Operators of a dispensing robot push each new part against a straight edge at the back of the table, so that it lies where the last one did.

Interfaces, from the table plate's top face:
- M4 threads on a 25 mm square grid, 8 mm deep, take the fastening.
- The nozzle travels over the whole table, as low as 3.47 mm above the plate. Neither the edge nor its screws may reach it.

Needs:
- Guide parts up to 300 mm wide without letting them turn.
- Adjust by at least 4 mm either way from a grid row, with one hand tool.
- Withstand a 50 N push by hand.
- Resist flux and solvent wipes.

Quantity: 300 a year.

Height rules this part. The nozzle comes down to 3.47 mm, so the bar is 3 mm thick, a stock sheet, and its M4 screws are countersunk. The countersinks are 2.2 mm deep and leave 0.8 mm of metal under the heads. The clearance is 0.47 mm. Rolled sheet varies by about 0.1 mm either way, so the nozzle could strike a 3.42 mm bar, which leaves it only 0.05 mm. The bar must still lie flat and clean.

It is 200 mm long, two thirds of the widest part, which gives a steady edge, and 24 mm wide. Two slots 125 mm apart, five grid steps, run across the bar. Each is 15 mm long for a 4.5 mm way, so the edge moves 5.25 mm either way. The countersink follows the whole slot, so the heads stay sunk at any setting.

Two M4 screws clamp far harder than the 250 N that a 50 N push needs at a friction of 0.2. The outline is laser-cut from 6061, the slots are countersunk on a mill, and anodising protects the surface.

The part in CadQuery (millimetres):

```python
"""Back stop."""

import cadquery as cq

GRID = 25
GRID_THREAD = 4
STOP_W = 24
STOP_T = 3  # stock sheet; the nozzle passes 0.47 above it
STOP_SLOT = 15
BACK_STOP_L = 200
BACK_STOP_SLOTS = 5 * GRID
CLEARANCE = {3: 3.4, 4: 4.5, 5: 5.5, 6: 6.6}
SUNK_HEAD = 2.24

length = BACK_STOP_L
pitch = BACK_STOP_SLOTS

way, head = CLEARANCE[GRID_THREAD], SUNK_HEAD * GRID_THREAD
bar = (
    cq.Workplane("XY")
    .box(length, STOP_W, STOP_T, centered=(True, True, False))
    .edges("|Z")
    .fillet(2)
    .faces(">Z")
    .workplane()
    .rarray(pitch, 1, 2, 1)
    .slot2D(STOP_SLOT, way, 90)
    .cutThruAll()
    .faces(">Z")
    .workplane()
    .rarray(pitch, 1, 2, 1)
    .slot2D(STOP_SLOT - way + head, head, 90)
    .cutBlind((way - head) / 2, taper=45)
)

result = bar
```
